- A double-acting piston with teeth, which turns the gripper of a sprue picker by 90 degrees and back, about a million times a year.
- Bore: 16 H7 in anodised aluminium, with end caps 80 apart. A rubber stop stands 1 mm proud of each cap.
- Pinion: 18 teeth, module 1, 20 degrees, 12 wide. Its axis crosses 12 mm from the bore's, at mid-length. There the bore is open for 10 mm to each side, and no seal may run over that opening. At one end of the gripper's turn a gap between the pinion's teeth faces the bore's axis squarely, at the other end a tooth.
- Air at up to 0.6 MPa on either end, sealed by O-rings of 2 mm cord.
- 500 a year.

A quarter turn on a 9 mm pitch radius is 14.14 mm of stroke. The stops leave 78 mm, so the piston is 63.86 long.

Brass slides well in anodised aluminium and cuts cleanly, and the load is light: 201 mm² x 0.6 MPa = 121 N on the teeth. The body is turned to 15.94. Two grooves, 12.4 at the root and 2.6 wide, leave 1.8 mm for the 2 mm cord, a 10 per cent squeeze that seals without much drag. They lie 27.5 from the middle. At the end of the stroke a groove's inner edge is still 19 mm from mid-bore, well clear of the opening.

A flat is milled 4 mm above the axis, 18 to each side, and ten tooth gaps are cut in it. The pitch line is 3 mm above the axis, as the pinion's distance demands. The gaps are 0.08 wider than half the pitch, for backlash. They stand a quarter pitch off the middle, so that a tooth of the piston meets the pinion's gap at one stop, and a gap its tooth at the other. Put in end for end, the piston would leave the gripper 10 degrees off: the end toward which the row of gaps reaches 1.6 mm further goes toward the stop at which the pinion's tooth faces the bore.

The part in OpenSCAD (millimetres):

```openscad
// Wrist rack.

$fn = 96;
eps = 0.01;

WRIST = 90;
LEAD = 0.5;  // lead-in chamfer

WRIST_X = 40;
MODULE = 1;
TEETH = 18;
BACKLASH = 0.08;
PITCH_R = MODULE * TEETH / 2;
RACK_BORE = 16;
RACK_Y = -12;
RACK_STROKE = WRIST * PI / 180 * PITCH_R;
BUMPER_PROUD = 1;
RACK_L = 2 * (WRIST_X - BUMPER_PROUD) - RACK_STROKE;
RACK_FLAT = 18;
RACK_SEAL = 27.5;
SEAL_GROOVE = [3.6, 2.6];  // squeezes a sliding 2 mm cord by 10 %: off the bore's diameter, width
RACK_D = RACK_BORE - 0.06;
RACK_LINE = -RACK_Y - PITCH_R;  // the pitch line, from the piston's axis
RACK_GAPS = [for (k = [-4:5]) (k - 0.25) * PI * MODULE];

flank = tan(20);
top = RACK_LINE + MODULE;
root = RACK_LINE - 1.25 * MODULE;
half = PI * MODULE / 4 + BACKLASH / 2;

module piston(outside, length) {
    rotate_extrude()
        polygon([
            [0, 0],
            [outside / 2 - LEAD, 0],
            [outside / 2, LEAD],
            [outside / 2, length - LEAD],
            [outside / 2 - LEAD, length],
            [0, length]
        ]);
}

module groove(root, width, low, outside = 40) {
    rotate_extrude()
        translate([root / 2, low])
            square([(outside - root) / 2, width]);
}

// The space between two teeth, open at the top
module gap() {
    y = top + eps;
    root_half = half + (root - RACK_LINE) * flank;
    top_half = half + (y - RACK_LINE) * flank;
    rotate([90, 0, 90])
        linear_extrude(height = 20, center = true)
            polygon([
                [y, -top_half],
                [root, -root_half],
                [root, root_half],
                [y, top_half]
            ]);
}

difference() {
    translate([0, 0, -RACK_L / 2])
        piston(RACK_D, RACK_L);

    for (s = [-1, 1])
        groove(RACK_BORE - SEAL_GROOVE[0], SEAL_GROOVE[1], s * RACK_SEAL - SEAL_GROOVE[1] / 2);

    translate([-10, top, -RACK_FLAT])
        cube([20, 10 - top, 2 * RACK_FLAT]);

    for (z = RACK_GAPS)
        translate([0, 0, z])
            gap();
}
```
